A slim tube carries the long shank of a surgical burr out to the cut. Distances run from the tube's front end.

- Four bearings, 3 × 6 × 2.5 mm, start at 2.5, 24, 29.5 and 51 mm. A coil spring, 5.8 mm across, fills 53.5 to 57 mm and needs a seat behind it.
- A plastic tip bush plugs the front: 6.04 mm for 1 mm, then a barb of 6.24 mm that must catch.
- The rear 6.5 mm is pressed into a 7.47 mm socket and welded. The socket's mouth is at 82.5 mm.
- The 3 mm shank runs through at 80,000 rpm.
- The tube slides through a fixed bush of 7.66 mm bore, which it should touch only when bent.
- Worst load: 25 N sideways, 17.5 mm ahead of the front end.
- Washed and steam sterilised. 600 a year.

Bearings 6 mm across inside a 7.66 mm bush leave little wall, so the tube takes what there is: 7.5 mm outside. That gives 0.75 mm of wall at the bearings and 0.16 mm of play in the bush.

Drawn stainless 316 suits the weld and the washing. The bearing seat is reamed in one chucking from the front, so all four bearings share one line, and the outside is then ground true to it.

Behind the spring the bore drops to 5 mm. The shoulder is the spring's seat, and the wall grows to 1.25 mm where bending is greatest. At the end of the thin part, 25 × 74 / 24.4 gives 76 MPa. At the socket, 25 × 100 / 33.2 gives 75 MPa. The steel yields at about 205, and the two places are evenly loaded.

A groove 6.26 mm across, starting 0.9 mm from the front, catches the bush's barb. The tube is 89 mm long.

The model, in FreeCAD:

```python
"""Attachment tube."""

import math
import FreeCAD as App
import Part
from FreeCAD import Vector

EDGE = 0.3  # lead-in chamfer
TUBE_D = 7.5
TUBE_OUTSIDE = dict(tube=(89, TUBE_D))
TUBE_INSIDE = dict(mouth=(0.9, 6), barb_groove=(1.1, 6.26), seat=(54.5, 6), spring_seat=(0.5, 5.95), bore=(32, 5))


def length_of(steps):
    return sum(step[0] for step in steps.values())


def span(steps, name):
    """Where the named step begins and ends."""
    start = length_of(dict(list(steps.items())[:list(steps).index(name)]))
    return start, start + steps[name][0]


def corners(steps):
    """The (station, radius) corners of a row of steps."""
    points = [p for name, step in steps.items() for p in zip(span(steps, name), (step[1] / 2, step[-1] / 2))]
    return [p for p, before in zip(points, [None, *points]) if before is None or math.dist(p, before) > 1e-6]


def lead_in(points, side, near, far):
    """The corners with a chamfer at each end; side is 1 on a shaft and -1 in a bore."""
    (x0, r0), (x1, r1) = points[0], points[-1]
    front = [(x0, r0 - side * near), (x0 + near, r0)] if near and points[1][1] == r0 and points[1][0] - x0 > 1.5 * near else [points[0]]
    rear = [(x1 - far, r1), (x1, r1 - side * far)] if far and points[-2][1] == r1 and x1 - points[-2][0] > 1.5 * far else [points[-1]]
    return front + points[1:-1] + rear


def edge_of(outside, inside):
    """The chamfer that the thinner end wall has room for."""
    wall = min(corners(outside)[k][1] - corners(inside)[k][1] for k in (0, -1))
    return EDGE if wall > 1.1 else 0.15 if wall > 0.65 else 0


def half_section(outside, inside):
    """The half section of a round piece along X."""
    edge = edge_of(outside, inside)
    bore = lead_in(corners(inside), -1, edge, edge)
    points = [Vector(x, r, 0) for x, r in lead_in(corners(outside), 1, edge, edge) + bore[::-1]]
    return Part.Face(Part.makePolygon(points + points[:1]))


piece = half_section(TUBE_OUTSIDE, TUBE_INSIDE).revolve(Vector(0, 0, 0), Vector(1, 0, 0), 360)

result = piece
Part.show(result)
```
